A cotton candy machine flings sugar threads outward at height 144 above the table, just over the top of its bowl, and this see-through rim keeps them in while a stick is wound through its opening, which must be at least 190 mm across. It presses by hand onto the bowl's flat top at height 143.5, whose lip turns down outside to height 138.5 with an outer radius of 127.6 mm from the spindle axis, and has to come off again for washing without tools. The rim may rise to height 200 and reach radius 155; 100,000 are made a year, in moulds that open straight without slides.

To be clear, cheap and springy enough for a snap, the rim is moulded in clarified PP, 1.6 mm thick. From the bowl's top it rises to height 180, 36 mm above the threads, and leans inward so that they don't escape over the edge. A round bead, 2.2 mm thick, finishes the mouth and leaves 213 mm clear.

A skirt of inner radius 128.4 drops round the bowl's lip with 0.8 mm of play. Inside it six barbs, each 4 mm wide, catch 0.8 mm under the lip. Their lower corners slope, so the rim rides on with a push. Windows in the flange above the barbs let the cavity form their upper faces without slides.

Behind each barb a rib runs 4 mm below the skirt, where a thumb can lever the barb free. If the rim is pushed fully to one side, the barb there hardly catches and the others hold.

The model, in FreeCAD:

```python
"""Splash rim."""

import math

import FreeCAD as App
import Part
from FreeCAD import Vector

DRAFT = 1
BOWL_WALL = 1.8
BOWL_TOP = 143.5
BOWL_LIP_R = 126.7
BOWL_LIP_Z = 138.5
RIM_WALL, RIM_R, RIM_Z, HEIGHT, MOUTH_R, BEAD_R = 1.6, 130, 136.5, 180, 107.8, 1.1
RIM_LINE = [(RIM_R - RIM_WALL / 2, RIM_Z), (RIM_R - RIM_WALL / 2 - 0.1, BOWL_TOP + RIM_WALL / 2),
            (122.5, BOWL_TOP + RIM_WALL / 2), (118, 164), (MOUTH_R, HEIGHT - BEAD_R)]
RIM_BENDS = [1.6, 2.5, 40]
RIM_RIBS, RIM_RIB_ANGLE, RIM_RIB_W, RIM_RIB_DROP = 6, 12, 2, 4
BARB_R, BARB_Z, BARB_W = BOWL_LIP_R + BOWL_WALL / 2 - 0.8, BOWL_LIP_Z - 0.2, 4


def strip(line, t, radius):
    """The section of a wall t thick along a middle line with rounded corners."""
    points = [Vector(r, 0, z) for r, z in line]
    dirs = [(b - a).normalize() for a, b in zip(points, points[1:])]
    normals = [Vector(-d.z, 0, d.x) for d in dirs]  # to the left of the line

    sides = []
    for side in (t / 2, -t / 2):
        edges = []
        start = points[0] + normals[0] * side
        for i, r in enumerate(radius):
            d0, d1 = dirs[i], dirs[i + 1]
            n0, n1 = normals[i], normals[i + 1]
            turn = 1 if d1.dot(n0) > 0 else -1
            setback = r * math.tan(d0.getAngle(d1) / 2)
            bend_start = points[i + 1] - d0 * setback
            bend_end = points[i + 1] + d1 * setback
            centre = bend_start + n0 * (turn * r)
            a = bend_start + n0 * side
            middle = centre - (n0 + n1).normalize() * (turn * r - side)
            b = bend_end + n1 * side
            edges.append(Part.makeLine(start, a))
            edges.append(Part.Arc(a, middle, b).toShape())
            start = b
        edges.append(Part.makeLine(start, points[-1] + normals[-1] * side))
        sides.append(edges)
    left, right = sides

    # the two ends of the wall
    foot, top = [Part.makeLine(p + n * (t / 2), p - n * (t / 2))
                 for p, n in ((points[0], normals[0]), (points[-1], normals[-1]))]
    return Part.Face(Part.Wire(left + [top] + right[::-1] + [foot]))


def spun(line, t, radius):
    """A round wall t thick, from its middle line (r, z)."""
    return strip(line, t, radius).revolve(Vector(0, 0, 0), Vector(0, 0, 1), 360)


def rectangle(x, z, length, width):
    """A level length x width outline, centred on the x axis at x."""
    x0, x1, y = x - length / 2, x + length / 2, width / 2
    return Part.makePolygon([Vector(x0, -y, z), Vector(x1, -y, z), Vector(x1, y, z),
                             Vector(x0, y, z), Vector(x0, -y, z)])


def tapered(x, z, length, width, height, taper):
    """A block on the x axis, drafted from its length x width foot at z."""
    inset = 2 * abs(height) * math.tan(math.radians(taper))
    foot = rectangle(x, z, length, width)
    end = rectangle(x, z + height, length - inset, width - inset)
    return Part.makeLoft([foot, end], True, True)


def barb_window():
    """The room over a barb, open through the splash rim's flange."""
    length = RIM_R - RIM_WALL - BARB_R + 0.3
    return tapered(BARB_R - 0.2 + length / 2, BARB_Z, length, BARB_W + 0.4,
                   BOWL_TOP + 2 * RIM_WALL - BARB_Z, -DRAFT)


rim = spun(RIM_LINE, RIM_WALL, RIM_BENDS)
bead = Part.makeTorus(MOUTH_R, BEAD_R, Vector(0, 0, HEIGHT - BEAD_R))
rim = rim.fuse(bead)

rib = tapered(RIM_R - 0.35, RIM_Z, 2.3, RIM_RIB_W, BOWL_TOP - RIM_Z, DRAFT)
rib_drop = tapered(RIM_R - 0.35, RIM_Z, 2.3, RIM_RIB_W, -RIM_RIB_DROP, 3 * DRAFT)

# barbs under the bowl's lip; a thumb on the rib frees each
root = RIM_R - RIM_WALL
barb_line = [(BARB_R, BARB_Z), (BARB_R, BARB_Z - 0.4), (root - 0.2, RIM_Z),
             (root + 0.5, RIM_Z), (root + 0.5, BARB_Z), (BARB_R, BARB_Z)]
barb = Part.Face(Part.makePolygon([Vector(x, -BARB_W / 2, z) for x, z in barb_line]))
barb = barb.extrude(Vector(0, BARB_W, 0))

window = barb_window()
angles = [RIM_RIB_ANGLE + k * 360 / RIM_RIBS for k in range(RIM_RIBS)]
for angle in angles:
    for part in (rib, rib_drop, barb):
        rim = rim.fuse(part.rotated(Vector(0, 0, 0), Vector(0, 0, 1), angle))
for angle in angles:
    rim = rim.cut(window.rotated(Vector(0, 0, 0), Vector(0, 0, 1), angle))

result = rim.removeSplitter()
Part.show(result)
```
